Each of a quadcopter's four arms carries a rotor motor that lifts 11 N, 146 mm from the arm's root; forty arms are made a year. At the root it slides over a nylon plug, 7.5 × 17.5 mm and 26 mm long, with ribs to 8.08 × 18.08 mm that centre it while epoxy sets in the play between them, and a vertical M3 bolt crosses both 16 mm out and backs the bond. The motor stands on a round seat whose groove, 10.4 mm wide and 1 mm deep, straddles the arm's top. Two of the motor's M3 screws lie on the arm's centre line, 8 mm either side of the motor's centre, and their 5.5 mm heads must be reached from below. A speed controller, 52 × 17 mm, is stuck on top, 49 mm out.

The plug and the groove call for a rectangular tube, so I take 20 × 10 × 1 mm in 6063-T6, sawn and drilled. Stood on edge, it is hardly loaded: at the bolt hole 11 N × 130 mm gives about 7 MPa. The 1 mm wall is there for knocks and for the screws to clamp on.

The tip is sawn on a slant, 162 mm long on top and 133 mm below. That one cut removes the bottom wall under both motor screws, at 138 and 154 mm, and their heads go up inside the 8 mm bore.

Eleven 6 mm holes through the sides lie at mid-height, where they cost little bending strength; they save under 2 g. All other holes are 3.2 mm and are drilled from the top in a second set-up.

The model, in CadQuery:

```python
"""Arm."""

import math
import cadquery as cq

ARM_ROOT = 85
MOTOR_R = 231
ARM_W, ARM_H, TUBE_WALL, TUBE_CORNER = 10, 20, 1, 1
ARM_LENGTH, ARM_BEVEL = 147.5, 55  # along the tube's axis
ARM_HOLE_D, ARM_HOLE_FIRST, ARM_HOLE_PITCH, ARM_HOLES = 6, 22.5, 11.5, 11
ARM_BOLT_X = 16
ARM_BOLT_D = 3.2
MOTOR_X = MOTOR_R - ARM_ROOT
MOTOR_HOLES = [(-8, 0), (8, 0), (0, -9.5), (0, 9.5)]


def tube(w, h, length):
    bore = cq.Workplane("YZ").rect(w - 2 * TUBE_WALL, h - 2 * TUBE_WALL).extrude(length)
    return cq.Workplane("YZ").rect(w, h).extrude(length).edges("|X").fillet(TUBE_CORNER).cut(bore)


slant = ARM_H * math.tan(math.radians(ARM_BEVEL))

# The slanted tip opens the way to the motor's screws
tip = (
    cq.Workplane("XZ")
    .polyline([(ARM_LENGTH - slant, -ARM_H), (ARM_LENGTH + slant, -ARM_H), (ARM_LENGTH + slant, ARM_H)])
    .close()
    .extrude(ARM_W, both=True)
)
side_holes = (
    cq.Workplane("XZ")
    .pushPoints([(ARM_HOLE_FIRST + k * ARM_HOLE_PITCH, 0) for k in range(ARM_HOLES)])
    .circle(ARM_HOLE_D / 2)
    .extrude(ARM_W, both=True)
)
bolt_holes = (
    cq.Workplane("XY")
    .pushPoints([(ARM_BOLT_X, 0), *[(MOTOR_X + x, y) for x, y in MOTOR_HOLES[:2]]])
    .circle(ARM_BOLT_D / 2)
    .extrude(ARM_H, both=True)
)

result = tube(ARM_W, ARM_H, ARM_LENGTH + slant).cut(tip).cut(side_holes).cut(bolt_holes)
```
